This piece closes one long side of a rail transfer cart's welded steel frame, and people walk beside it. It fits between two end plates 2,980 mm apart, and runs from 365 to 890 mm above the rails. Behind it stand ribs every 400 mm from the cart's middle, and the deck's edge meets its inner face. Two emergency stop buttons sit in round cups behind it, 1,355 mm to each side of the middle and 750 mm above the rails. Each cup is a pipe of 140 mm outside and 132 mm inside diameter, whose end meets the inner face. A hand must reach the button freely. The side carries no payload but takes knocks. Sixty a year.

A flat plate does this job: 2,980 x 525 mm, laser-cut from S235 so that it welds to the ribs, deck and end plates. I choose 10 mm for knocks between ribs 400 mm apart; no calculated load sets it.

Each opening is 132 mm across, the same as the cup's bore. Of the pipe's 4 mm wall, 3.6 mm then lands on the plate's inner face, outside the rim's broken edge, where it can be welded, and no ledge narrows the way to the button. The openings' centres are 385 mm above the lower edge. At the plate's ends 69 mm of steel remains beside each opening.

Hands meet the long edges and the rims of the openings, so these are broken by 0.4 mm. At this length the plate is too big to tumble, so that is done with a grinder before painting.

The part in CadQuery (millimetres):

```python
"""Button side plate.

x runs along the cart from its middle, y up from the plate's lower edge, which lies 365 above the rails. The inner face is on z = 0.
"""

import cadquery as cq

LENGTH = 3000
LEDGE_Z = 890
SKIRT_Z = 365
SKIN_T = 10
EDGE_BREAK = 0.4  # on the cut edges that a hand meets
INNER_L = LENGTH - 2 * SKIN_T
BUTTON_AT = (1355, 750)
BUTTON_CUP = (140, 4, 30)  # the pipe that sinks each below the side plate's face: outside, wall, length


def make_side_plate():
    return (
        cq.Workplane("XY")
        .box(INNER_L, LEDGE_Z - SKIRT_Z, SKIN_T, centered=(True, False, False))
        .edges("|X")
        .chamfer(EDGE_BREAK)
    )


result = (
    make_side_plate()
    .faces(">Z")
    .workplane(origin=(0, 0, SKIN_T))
    .pushPoints([(end * BUTTON_AT[0], BUTTON_AT[1] - SKIRT_Z) for end in (-1, 1)])
    .hole(BUTTON_CUP[0] - 2 * BUTTON_CUP[1])
    .edges("%CIRCLE")
    .chamfer(EDGE_BREAK)
)
```
